- Moves a breaker's toggle up and down, driven by a crank.
- Datum: hub axis, heights back from the bracket's rear face.
- Crank pin: 6 mm, on a 20 mm radius left of the axis, from 60° below horizontal (reset) through 45° below (OFF) to 48° above.
- Three 6 mm guide posts at (±37, 25) and (−37, −25), with a running gap from 12.75 to 15.75 mm back.
- Toggle: 16 mm thick, tip 17.5 mm back, leaning 15° each way, and going 3 mm further to reset.
- At ON a test rod must pass at (−9, −21.5), where the bracket has an 8 mm hole.
- Bracket walls: y ±64. Its window, 55 mm wide and 16 mm high, is centred at (0, −40.5).
- Load: 700 N if the toggle jams.
- Greased; 20,000 a year.

One stamping can guide, drive and grip, so I make it from 2.5 mm S355 in a progressive die and plate it with zinc.

Two fork arms are bent back out of windows. They overlap the toggle by 7 mm and stand 19 mm apart, because the toggle leans about 19° at reset and, even with a square end, takes up 16 × cos 19° + 7 × tan 19° = 17.5 mm. The arms are 22 mm wide. A jammed toggle loads an arm's tip 10.25 mm from the middle of the sheet: 700 × 10.25 / 22.9 = 313 MPa, under the 355 MPa yield.

The cross slot lies midway between the arms and is 6.2 mm wide. Three upright slots, 6.4 mm wide, run on the posts. The fourth corner has no post, so a bent skid reaches forward there and ends 0.5 mm from the bracket. It is 18 mm wide, to bridge the 16 mm window. A slot open at the bottom edge lets the test rod through at ON.

CAD program (FreeCAD, mm):

```python
"""Slider at OFF, seen from the front: x right, y up, z forward.

z = 0 is its rear face, 15.5 mm back from the bracket's rear face. SLIDER_Z counts from the bracket's front face.
"""

import FreeCAD as App
import Part
from FreeCAD import Vector
from math import cos, radians, sin

ON, PAST_ON, RESET = 90, 3, 15  # clockwise to ON, on to the stop, and back past OFF; under load the crank lags by 4
SHEET, BEND_R = 2.5, 2
TRIP_AT = (-9, -21.5)
POSTS = [(-37, 25), (37, 25), (-37, -25)]
CRANK_R = 20
THROW = CRANK_R * sin(radians(ON / 2))
OVERTRAVEL = CRANK_R * sin(radians(ON / 2 + RESET)) - THROW
FULL_STROKE = CRANK_R * sin(radians(ON / 2 + PAST_ON)) + THROW
TRACK = 6.4
CROSS_TRACK = 6.2
RUN_OUT = 0.2
SLIDER_Z = -18
STAND_OFF = -SLIDER_Z - 2 * SHEET
SLIDER_HALF, SLIDER_TOP, SLIDER_FOOT, LEG_X, WING_Y = 44, 34.2, -60, -30, -23
SLIDER_HEM, TONGUE_X, TRIP_SLOT, TRIP_SLOT_TOP = -47, 13.5, 10, -38.5
SKID_X, SKID_W = 23.5, 18
SKID_L = STAND_OFF - BEND_R - 0.5
FORK_GAP, FORK_W, FORK_L, FORK_WINDOW = 19, 22, 7, (27.5, 14.3, 2)
FORK_ROOT = FORK_GAP / 2 - BEND_R


def bent_tab(width, length, t, r):
    """A tab that leaves a sheet along +x and bends up."""
    y, bend_z, top = -width / 2, t + r, t + r + length

    def bend(radius):
        c = radius * cos(radians(45))
        return Part.Arc(Vector(0, y, bend_z - radius), Vector(c, y, bend_z - c), Vector(radius, y, bend_z)).toShape()

    outline = Part.Wire([
        bend(r + t),
        Part.makePolygon([Vector(r + t, y, bend_z), Vector(r + t, y, top), Vector(r, y, top), Vector(r, y, bend_z)]),
        bend(r),
        Part.makeLine(Vector(0, y, t), Vector(0, y, 0)),
    ])
    return Part.Face(outline).extrude(Vector(0, width, 0))


def slot(separation, width):
    """A slot through the sheet, along x and centred on the origin."""
    a, r = separation / 2, width / 2
    outline = Part.Wire([
        Part.makeLine(Vector(-a, -r, 0), Vector(a, -r, 0)),
        Part.Arc(Vector(a, -r, 0), Vector(a + r, 0, 0), Vector(a, r, 0)).toShape(),
        Part.makeLine(Vector(a, r, 0), Vector(-a, r, 0)),
        Part.Arc(Vector(-a, r, 0), Vector(-a - r, 0, 0), Vector(-a, -r, 0)).toShape(),
    ])
    return Part.Face(outline).extrude(Vector(0, 0, SHEET))


def upright_edges(solid):
    return [e for e in solid.Edges if e.BoundBox.ZLength > SHEET / 2]


def slider_outline():
    left, right = TRIP_AT[0] - TRIP_SLOT / 2, TRIP_AT[0] + TRIP_SLOT / 2
    skid_top, neck = SLIDER_HEM + SKID_W, SKID_X - 2 * SHEET
    return [(-SLIDER_HALF, SLIDER_TOP), (-SLIDER_HALF, SLIDER_FOOT), (LEG_X, SLIDER_FOOT), (LEG_X, SLIDER_HEM),
            (left, SLIDER_HEM), (left, TRIP_SLOT_TOP), (right, TRIP_SLOT_TOP), (right, SLIDER_FOOT),
            (TONGUE_X, SLIDER_FOOT), (TONGUE_X, SLIDER_HEM), (SKID_X, SLIDER_HEM), (SKID_X, skid_top),
            (neck, skid_top), (neck, WING_Y), (SLIDER_HALF, WING_Y), (SLIDER_HALF, SLIDER_TOP)]


sway = CRANK_R * (1 - cos(radians(ON / 2 + RESET)))
points = [Vector(x, y, 0) for x, y in slider_outline()]
web = Part.Face(Part.makePolygon(points + points[:1])).extrude(Vector(0, 0, SHEET))
web = web.makeFillet(SHEET, [e for e in upright_edges(web) if abs(e.CenterOfMass.x - SKID_X) > 0.1])

track = slot(FULL_STROKE + OVERTRAVEL + 2 * RUN_OUT, TRACK).rotated(Vector(0, 0, 0), Vector(0, 0, 1), 90)
openings = [track.translated(Vector(x, y + (OVERTRAVEL - FULL_STROKE) / 2, 0)) for x, y in POSTS]
openings.append(slot(sway + 2, CROSS_TRACK).translated(Vector(sway / 2 - CRANK_R, -THROW, 0)))  # cross slot
window_x, window_y, window_r = FORK_WINDOW
window = Part.makeBox(window_x, window_y, SHEET, Vector(-window_x / 2, -window_y / 2, 0))
window = window.makeFillet(window_r, upright_edges(window))
for s in (-1, 1):  # the fork's arms come out of these
    openings.append(window.translated(Vector(0, s * (FORK_ROOT + window_y / 2) - THROW, 0)))
web = web.cut(openings)

tabs = []
for s in (-1, 1):
    place = App.Placement(Vector(0, s * FORK_ROOT - THROW, SHEET),
                          App.Rotation(Vector(0, 0, 1), s * 90) * App.Rotation(Vector(1, 0, 0), 180))
    tabs.append(bent_tab(FORK_W, FORK_L, SHEET, BEND_R).transformed(place.toMatrix()))
tabs.append(bent_tab(SKID_W, SKID_L, SHEET, BEND_R).translated(Vector(SKID_X, SLIDER_HEM + SKID_W / 2, 0)))

result = web.fuse(tabs).removeSplitter()
Part.show(result)
```
